- Closes a robot car's gearbox on the wheel's side and carries most of the wheel's load.
- Datum: seam z = 0, z toward the wheel; output axis at x = y = 0. The outer face must lie at z 9.4, the long sides at y ±11.5.
- Output shaft, 5.4 mm: the wheel loads it with 7 N at z 29, which puts 14.5 N on this side's bearing.
- A gear loose on the shaft, 9.4 mm in radius, needs a thrust face beyond z 1.0.
- Pin, 2 mm, at x 11.25, reaching z 7.9. The crown gear on it has radius 7.2 between z 1.75 and 4.2, where it needs a thrust face.
- Mating half: 1.55 mm sockets, 2.5 deep, at x -8.1, y ±8.6; 1.7 mm tapping screws enter 4.8 mm at x 23.2, y ±5.6.
- M3 screws cross at x 20.5, y ±8.75.
- Motor, 20.1 x 15.1 mm, along x from x 27, with a 6.1 mm boss that reaches x 25.4 and a pinion, 5.3 mm across, that reaches x 16.5; a strap with a 5 mm eye hooks on at x 33.5.
- 40,000 a year.

The bearing decides this part. A boss rises from the outer wall to z 1.15, where it also stops the loose gear with 0.15 mm of play. Its radius is 3.75 mm, as the crown gear passes 4.05 mm from the shaft's axis.

The bore has draft, and I make it narrowest, 5.6 mm, at the outer end, where the wheel's load arrives. Drafted the other way, the shaft would tilt more.

A second boss, 2.2 mm in radius, stops the crown gear at z 4.35 and holds the pin in a blind socket that ends at z 8.3.

The material is moulded ABS with walls of 1.1 to 1.3 mm. Dowels of 1.4 mm stand 2 mm out of the seam, and 1.35 mm pilot holes, 6 mm deep, take the screws. The motor lies in a cradle behind the gears. The strap's hook has a window under its lip, through which the core forms it.

CAD program (FreeCAD, mm):

```python
"""Gear cover."""

import math
import FreeCAD as App
import Part
from FreeCAD import Vector

DRAFT = 0.6  # degrees, on moulded walls
SHUT_OFF = 3  # degrees, on the neck's end and in the hook's window, where the mould's halves shut on each other
SIDES = (-1, 1)
AXLE_Z = 33.5
PLATE_Z = 45
BOX_FRONT, BOX_REAR, BOX_T = -11, 26, 18.8
BOX_H = 2 * (PLATE_Z - AXLE_Z)  # the car's chassis plate rests on one long side
BOX_R, BOX_EDGE = 5, 0.5
BOX_WALL, ROOM_EDGE = 1.3, 0.4
FRONT_WALL = 1.1  # thinner, so that the loose gear's teeth run clear of it, as of the dowels' bosses
FACE = BOX_T / 2
FLOOR = FACE - BOX_WALL
NECK_END, NECK_D, NECK_T = 38, 22.4, 17.4
FIX_X, FIX_PITCH, FIX_D = 20.5, 17.5, 3.1
HOOK_X, HOOK_L, HOOK_W, HOOK_H = 33.5, 3.5, 4.4, 1.9
HOOK_LIP, HOOK_GAP = 0.4, 1  # its lip reaches over the strap
HOOK_WINDOW = 1  # through the wall under the lip, for the core that forms it
CASE_SCREW_X, CASE_SCREW_PITCH = 23.2, 11.2
PILOT_D, PILOT_L = 1.35, 6
DOWEL_X, DOWEL_PITCH, DOWEL_D, DOWEL_H, DOWEL_BOSS = -8.1, 17.2, 1.4, 2, 3.5
ROOM_TAIL = [(17.9, 7, 1), (21.2, 3.4, 1), (25.4, 3.4)]  # the gear room narrows between the screws
RELIEF_AT, RELIEF_D, RELIEF_H = (24.7, 8.8), 1.9, 5.5
PIN_D, PIN_L, PIN_TOP = 2, 18, 10.1
RUN_PLAY = 0.2
END_PLAY = 0.15
PIN_END_PLAY = 0.4
LEAD_IN = 0.3
CENTRES = 11.25  # from the output shaft to the gear pin
CROWN_BACK = -4.2
FIRST_W = 2
SHAFT_D = 5.4
SHAFT_BORE = SHAFT_D + RUN_PLAY
PIN_SOCKET = PIN_D + 0.04
MOTOR_X = 27
CAN_D = 20.1
CAN_FLATS = 15.1
CAN_L = 20
CAP_L = 5
BOSS_D = 6.1


def lean(height, degrees=DRAFT):
    return height * math.tan(math.radians(degrees))


def both_sides(x, y, z=0):
    return [Vector(x, side * y, z) for side in SIDES]


def section(points, inset=0):
    """A closed outline, counterclockwise; a third number rounds that corner."""
    up = Vector(0, 0, 1)
    places = [Vector(p[0], p[1], 0) for p in points]
    corners = []
    for i, p in enumerate(points):
        here, after = places[i], places[(i + 1) % len(places)]
        n1 = up.cross(here - places[i - 1]).normalize()
        n2 = up.cross(after - here).normalize()
        mitre = (n1 + n2) * (1 / (1 + n1.dot(n2)))
        if len(p) == 3:
            side = 1 if n1.cross(n2).z > 0 else -1  # -1 where the outline turns inward
            centre = here + mitre * (side * p[2])
            reach = side * p[2] - inset
            corners.append([centre - n * reach for n in (n1, (n1 + n2).normalize(), n2)])
        else:
            corners.append([here + mitre * inset])
    edges = []
    for a, b in zip(corners, corners[1:] + corners[:1]):
        if len(a) == 3:
            edges.append(Part.Arc(*a).toShape())
        edges.append(Part.makeLine(a[-1], b[0]))
    return Part.Wire(edges)


def drafted(points, height, edge):
    """A block that narrows upward, with its top edges rounded."""
    top = section(points, lean(height)).translated(Vector(0, 0, height))
    block = Part.makeLoft([section(points), top], True, True)
    return block.makeFillet(edge, [e for e in block.Edges if e.CenterOfMass.z > height - 0.01])


def double_d(diameter, flats, seam, flat):
    """The upper half of a flatted bar along x, from its ends at the seam and at the flat."""
    bar = Part.makeCylinder(diameter / 2, seam[1] - seam[0] + 2, Vector(seam[0] - 1, 0, 0), Vector(1, 0, 0))
    ends = [(seam[0], 0), (seam[1], 0), (flat[1], flats / 2), (flat[0], flats / 2), (seam[0], 0)]
    side = Part.Face(Part.makePolygon([Vector(x, -diameter, z) for x, z in ends]))
    return bar.common(side.extrude(Vector(0, 2 * diameter, 0)))


def housing_skin():
    """The outside of half a gearbox, standing on its seam."""
    flat = NECK_T / 2  # the strap rides up the hook's ramp and is drawn in under its lip
    neck = double_d(NECK_D, NECK_T, (0, NECK_END), (0, NECK_END - lean(flat, SHUT_OFF)))
    box = drafted([(BOX_FRONT, -BOX_H / 2, BOX_R), (BOX_REAR, -BOX_H / 2), (BOX_REAR, BOX_H / 2), (BOX_FRONT, BOX_H / 2, BOX_R)], FACE, BOX_EDGE)
    lip, top = HOOK_X - HOOK_LIP, flat + HOOK_H
    hook = Part.Face(section([(HOOK_X, flat), (HOOK_X + HOOK_L, flat), (HOOK_X + 1, top), (lip, top, 0.4), (lip, flat + HOOK_GAP), (HOOK_X, flat + HOOK_GAP)]))
    hook.rotate(Vector(0, 0, 0), Vector(1, 0, 0), 90)
    hook.translate(Vector(0, -HOOK_W / 2, 0))
    return box.fuse([neck, hook.extrude(Vector(0, HOOK_W, 0))]).removeSplitter()


def hook_window():
    """It widens from the lip toward the seam on three sides; the fourth is the face that the strap pulls on."""
    lip = NECK_T / 2 + HOOK_GAP
    outlines = []
    for z, grow in ((0, lean(lip, SHUT_OFF)), (lip, 0)):
        x, y = HOOK_X - HOOK_WINDOW - grow, HOOK_W / 2 + grow
        outlines.append(Part.makePolygon([Vector(x, -y, z), Vector(HOOK_X, -y, z), Vector(HOOK_X, y, z), Vector(x, y, z), Vector(x, -y, z)]))
    return Part.makeLoft(outlines, True, True)


def housing_half():
    """What case and cover share: the gear room, the motor's cradle and the fixing holes."""
    wall = BOX_H / 2 - BOX_WALL
    side = [(BOX_FRONT + FRONT_WALL, wall, BOX_R - BOX_WALL), (ROOM_TAIL[0][0], wall), *ROOM_TAIL]
    flats = CAN_FLATS + END_PLAY
    front, rear = MOTOR_X - lean(CAN_FLATS / 2), MOTOR_X - 1 + CAN_L
    cradle = double_d(CAN_D + END_PLAY, flats, (front, rear), (front + lean(flats / 2), rear))
    cap = Part.makeCylinder((BOSS_D + END_PLAY) / 2, CAP_L, Vector(CASE_SCREW_X, 0, 0), Vector(1, 0, 0))
    room = drafted([(x, -y, *rest) for x, y, *rest in side] + side[::-1], FLOOR, ROOM_EDGE)

    half = housing_skin().cut([room, cradle, cap, hook_window()]).removeSplitter()
    half = half.fuse([Part.makeCone(DOWEL_BOSS / 2, DOWEL_BOSS / 2 + lean(FLOOR, 1), FLOOR, p) for p in both_sides(DOWEL_X, DOWEL_PITCH / 2)]).removeSplitter()
    holes = []
    for p in both_sides(FIX_X, FIX_PITCH / 2):
        holes.append(Part.makeCone(FIX_D / 2 + lean(FACE), FIX_D / 2, FACE, p))
        holes.append(Part.makeCone(FIX_D / 2 - LEAD_IN, FIX_D / 2 + LEAD_IN, 2 * LEAD_IN, p + Vector(0, 0, FACE - 2 * LEAD_IN)))
    for p in both_sides(*RELIEF_AT):  # the rear corners are cored
        holes.append(Part.makeCone(RELIEF_D / 2, RELIEF_D / 2 - lean(RELIEF_H), RELIEF_H, p))
    return half.cut(holes).removeSplitter()


cover = housing_half()
bosses, holes = [], []
for x, top, radius, bore in ((0, FIRST_W / 2 + END_PLAY, 3.75, SHAFT_BORE), (CENTRES, END_PLAY - CROWN_BACK, 2.2, PIN_SOCKET)):  # bearing bosses
    bosses.append(Part.makeCone(radius, radius + lean(FLOOR - top, 1), FLOOR - top, Vector(x, 0, top)))
    holes.append(Part.makeCone(bore / 2 + LEAD_IN, bore / 2 - LEAD_IN, 2 * LEAD_IN, Vector(x, 0, top)))
holes.append(Part.makeCone(SHAFT_BORE / 2 + lean(FACE), SHAFT_BORE / 2, FACE))  # narrowest at the outer end, which carries the wheel's load
holes.append(Part.makeCylinder(PIN_SOCKET / 2, PIN_L - PIN_TOP + PIN_END_PLAY, Vector(CENTRES, 0, 0)))
for p in both_sides(CASE_SCREW_X, CASE_SCREW_PITCH / 2):  # pilot holes
    holes.append(Part.makeCone(PILOT_D / 2, PILOT_D / 2 - lean(PILOT_L), PILOT_L, p))
cover = cover.fuse(bosses).removeSplitter().cut(holes)
dowels = [Part.makeCylinder(DOWEL_D / 2, DOWEL_H, p) for p in both_sides(DOWEL_X, DOWEL_PITCH / 2, -DOWEL_H)]
cover = cover.fuse(dowels).removeSplitter()
cover = cover.makeChamfer(0.2, [e for e in cover.Edges if e.CenterOfMass.z < -DOWEL_H + 0.01])

result = cover
Part.show(result)
```
